- Drive tyre of a 12 kg robotic mower that climbs 20° on grass.
- Rolling diameter about 230 mm; width 42 mm, the same as the wheel.
- Rim: 184 mm across beside its inner flange, 0.6° smaller toward the outside. The flange is 192 mm across and 3 mm wide.
- Twelve keys stand 3 mm above the rim. They are about 3 mm wide and 36 mm long, evenly spaced, and start at the flange.
- A cap of 190 mm is screwed on the outer side after the tyre and closes that end.
- Load: 60 N of weight, 6.8 Nm at peak.
- It must go on by hand, without glue.
- Sun, wet soil, frost in storage.
- Two for each mower, 20,000 a year.

Grip on a wet slope comes from lugs that dig in: 24 of them, 9 mm high, 7.6 mm wide at the root and 4 mm at the tip. They run straight across the tread, so the tyre leaves its mould along the axle without a split cavity. At the outer shoulder each lug is bevelled, 3 mm deep over 7 mm.

Without glue the tyre needs two holds. The bore is 2 mm smaller than the rim, a stretch of 1.1 %, and follows the rim's taper. Twelve keyways take the torque: 6.8 Nm at a radius of 93 mm is 73 N, or 6 N on each key. A recess at the inner end takes the flange, and the outer end is square against the cap, so the tyre can't walk off sideways.

EPDM stands sun and weather. Between the lugs it is 15 mm thick. Each key lies under a lug, where 20 mm remains. The stretch adds about 1 mm to the radius once fitted.

CAD program (CadQuery, mm):

```python
"""Tyre."""

import math
import cadquery as cq

WALL = 3
RIB_DRAFT = 0.6
CORNER_R = WALL / 2  # inside corners between walls
WHEEL_D = 230
TYRE_W = 42
TREAD_D = 212
RIM_D = 184
LUGS = 24
LUG_ROOT = 8
LUG_TIP = 4
LUG_BEVEL = (3, 7)
KEYS = 12
TYRE_STRETCH = 2


def tan(degrees):
    return math.tan(math.radians(degrees))


def rim_keys(grow=0):
    """Ribs around the rim, narrowing towards their free edge."""
    r, half = RIM_D / 2, TYRE_W / 2
    inner, outer = r - 1.5 - 20 * grow, r + 3 + grow
    z0, z1 = WALL - half, half - 3
    width = 3 + 2 * grow + 2 * (z1 - z0) * tan(RIB_DRAFT)
    return (
        cq.Workplane("XY", origin=(0, 0, z0))
        .polarArray((inner + outer) / 2, 0, 360, KEYS)
        .rect(outer - inner, width)
        .extrude(z1 - z0, taper=RIB_DRAFT)
    )


r, half = RIM_D / 2, TYRE_W / 2

tread = cq.Workplane("XY", origin=(0, 0, -half)).circle(TREAD_D / 2).extrude(TYRE_W)
lug = (
    cq.Workplane("XY", origin=(0, 0, -half))
    .polyline([
        (TREAD_D / 2 - 1, -LUG_ROOT / 2),
        (WHEEL_D / 2, -LUG_TIP / 2),
        (WHEEL_D / 2, LUG_TIP / 2),
        (TREAD_D / 2 - 1, LUG_ROOT / 2),
    ])
    .close()
    .extrude(TYRE_W)
    .val()
)
lugs = cq.Workplane("XY").polarArray(0, 0, 360, LUGS).eachpoint(lambda loc: lug.moved(loc))

# the lugs are bevelled at the outer shoulder
(drop, run), tip = LUG_BEVEL, WHEEL_D / 2
bevel = (
    cq.Workplane("XZ")
    .polyline([(tip - drop, half), (tip + drop, half), (tip + drop, half - 2 * run)])
    .close()
    .revolve(360, (0, 0, 0), (0, 1, 0))
)

# the bore is small by the stretch that grips the rim
grip = r - TYRE_STRETCH / 2
setback = CORNER_R * tan((90 - RIB_DRAFT) / 2)  # from the corner to the ends of its arc
lean = math.radians(RIB_DRAFT)
bore = (
    cq.Workplane("XZ")
    .moveTo(0, -half)
    .lineTo(r + 4.1, -half)
    .lineTo(r + 4.1, WALL - half)
    .lineTo(grip + setback, WALL - half)
    .tangentArcPoint(
        (grip - setback * math.sin(lean), WALL - half + setback * math.cos(lean)),
        relative=False,
    )
    .lineTo(grip - (TYRE_W - WALL) * tan(RIB_DRAFT), half)
    .lineTo(0, half)
    .close()
    .revolve(360, (0, 0, 0), (0, 1, 0))
)

result = tread.union(lugs).cut(bevel).cut(bore).cut(rim_keys(0.1))
```
